A micro servo turns a distance sensor from side to side at the front of a football robot, and needs a mount on the upper deck. Datum: the deck's top face, midway between two M3 screws that stand 12 mm apart across the robot.

- The servo's shaft points up, its axis 28.5 mm ahead of the datum and 4 mm to the left.
- Its body, 22.8 mm across the robot by 12.2 mm, is centred 1.3 mm to the right of the datum. The ears have two holes 27.8 mm apart, and their upper faces lie 17 mm above the deck. The body reaches 20.5 mm below those faces.
- The deck's flat top ends 4.5 mm ahead of the screws.
- A 2.8 mm sensor cable needs a fixed point here, below the moving head.
- Pupils lift the laden robot by the sensor: 15 N upward, 40 mm ahead of the screws.
- 1,000 a year.

The servo's body reaches below the deck's surface, so it has to hang in front of the deck's edge. A Z from one strip does that: a foot on the deck, a ramp at 60 degrees and a level shelf 17 mm up.

The shelf has a 23.3 x 12.7 mm window. The servo comes up through it from below until its ears meet the underside, and two M2 screws hold it. The ramp widens from 24 mm at the foot to 34 mm at the shelf and shifts sideways, which centres the shelf on the servo's body.

The lift sets the thickness. At the foot's screw holes 17.2 mm of width remains. There, 15 N at 40 mm gives about 93 N/mm² in 1.5 mm sheet, which DC01 carries. In 1 mm it would be over 200, and the foot would stay bent.

A small slot near the ramp's edge takes a cable tie. Two bends on a laser-cut blank need no special tools.

CAD program (build123d, mm):

```python
"""Servo bracket."""

import math
from collections import namedtuple
from build123d import *

SHEET, PLATE = 1, 1.5  # the decks' sheet, and this bracket's
BEND_R = 1
EDGE_R = 1
M3_HOLE = 3.4
M2_HOLE = 2.4
WHEEL_D = 65
AXLE_Z = WHEEL_D / 2
LOWER_Z = AXLE_Z + 12.5  # underside
LOWER_TOP = LOWER_Z + SHEET
PILLAR_L = 45
UPPER_Z = LOWER_TOP + PILLAR_L
UPPER_TOP = UPPER_Z + SHEET
SERVO_L = 22.8
SERVO_W = 12.2
SERVO_END = 6.1
SERVO_EAR_T = 2.5
SERVO_PITCH = 27.8
SERVO_MID = SERVO_END - SERVO_L / 2
PAN_Y, SERVO_Z = -142, 106.5
FOOT_X, FOOT_W, FOOT_BACK, FOOT_FRONT = -4, 24, -108, -120
FOOT_HOLE_Y, FOOT_HOLE_PITCH = -113.5, 12
RAMP_ANGLE = 60
SHELF_W, SHELF_FRONT, SHELF_PLAY = 34, -151, 0.5
SHELF_Z = SERVO_Z + SERVO_EAR_T
RAMP_TILT, RAMP_RADII, RAMP_SHIFT = math.radians(RAMP_ANGLE), 2 * BEND_R + PLATE, FOOT_X - SERVO_MID
RAMP_L = (SHELF_Z - UPPER_TOP - RAMP_RADII * (1 - math.cos(RAMP_TILT))) / math.sin(RAMP_TILT)
TIE_SLOT, TIE_WEB = (3.5, 2), 2
STANDING = (Align.CENTER, Align.MIN)
SIDES = (1, -1)
FOOT_HOLES = [(FOOT_X + i * FOOT_HOLE_PITCH / 2, FOOT_HOLE_Y) for i in SIDES]
Fold = namedtuple("Fold", "at angle spans leaf folds", defaults=[()])


def hinge(x, y, turn):
    return Location((x, y, 0), (0, 0, turn))


def across(width):
    return [(-width / 2, width / 2)]


def flange(fold, sheet, radius):
    """The bend, the leaf beyond it and all that is folded from that leaf."""
    pivot = radius + sheet if fold.angle > 0 else -radius
    beyond = Pos(0, 0, pivot) * Rot(fold.angle, 0, 0) * Pos(0, 0, -pivot)
    further = [beyond * flange(child, sheet, radius) for child in fold.folds]
    with BuildPart() as bent:
        with BuildSketch(Plane.XZ) as section:
            for start, end in fold.spans:
                with Locations(((start + end) / 2, 0)):
                    Rectangle(end - start, sheet, align=STANDING)
        revolve(section.sketch, Axis((0, 0, pivot), (math.copysign(1, fold.angle), 0, 0)), abs(fold.angle))
        extrude(beyond * fold.leaf, sheet, dir=Plane(beyond).z_dir)
        for part in further:
            add(part)
    return fold.at * bent.part


def folded(base, folds, sheet=SHEET, radius=BEND_R):
    flanges = [flange(fold, sheet, radius) for fold in folds]
    with BuildPart() as piece:
        extrude(base, sheet, dir=(0, 0, 1))
        add(flanges)
    return piece.part


def tie_slot(edge):
    """The slot for a cable tie, behind a place on an edge: x along the edge and y outward"""
    with BuildSketch() as slot, Locations(edge * Pos(0, -TIE_WEB - TIE_SLOT[1] / 2)):
        RectangleRounded(*TIE_SLOT, EDGE_R / 2)
    return slot.sketch


RAMP_ROOT = hinge(FOOT_X, FOOT_FRONT, 180)
RAMP_FLARE = RAMP_SHIFT + (SHELF_W - FOOT_W) / 2
RAMP_EDGE = hinge((FOOT_W + RAMP_FLARE) / 2, RAMP_L / 2, math.degrees(math.atan2(-RAMP_L, -RAMP_FLARE)))


def servo_bracket_sheet():
    """Drawn in the robot's own x and y, with the foot's underside on z = 0.

    The front is -y and the robot's left is +x; the brief's datum lies at (-4, -113.5, 0).
    """
    shelf_y, slot = FOOT_FRONT - RAMP_RADII * math.sin(RAMP_TILT) - RAMP_L * math.cos(RAMP_TILT), tie_slot(RAMP_EDGE)
    with BuildSketch() as foot:
        with Locations((FOOT_X, FOOT_FRONT)):
            Rectangle(FOOT_W, FOOT_BACK - FOOT_FRONT, align=STANDING)
        fillet(foot.vertices().group_by(Axis.Y)[-1], EDGE_R)
        with Locations(FOOT_HOLES):
            Circle(M3_HOLE / 2, mode=Mode.SUBTRACT)
    with BuildSketch() as ramp:
        Polygon((-FOOT_W / 2, 0), (FOOT_W / 2, 0), (RAMP_SHIFT + SHELF_W / 2, RAMP_L), (RAMP_SHIFT - SHELF_W / 2, RAMP_L), align=None)
        add(slot, mode=Mode.SUBTRACT)
    with BuildSketch() as shelf:
        Rectangle(SHELF_W, shelf_y - SHELF_FRONT, align=STANDING)
        fillet(shelf.vertices().group_by(Axis.Y)[-1], EDGE_R)
        with Locations((0, shelf_y - PAN_Y)):
            Rectangle(SERVO_L + SHELF_PLAY, SERVO_W + SHELF_PLAY, mode=Mode.SUBTRACT)  # micro servo window, holes 27.8 apart
            with GridLocations(SERVO_PITCH, 0, 2, 1):
                Circle(M2_HOLE / 2, mode=Mode.SUBTRACT)
    level = Fold(hinge(RAMP_SHIFT, RAMP_L, 0), -RAMP_ANGLE, across(SHELF_W), shelf.sketch)
    return foot.sketch, [Fold(RAMP_ROOT, RAMP_ANGLE, across(FOOT_W), ramp.sketch, [level])]


result = folded(*servo_bracket_sheet(), PLATE)
```
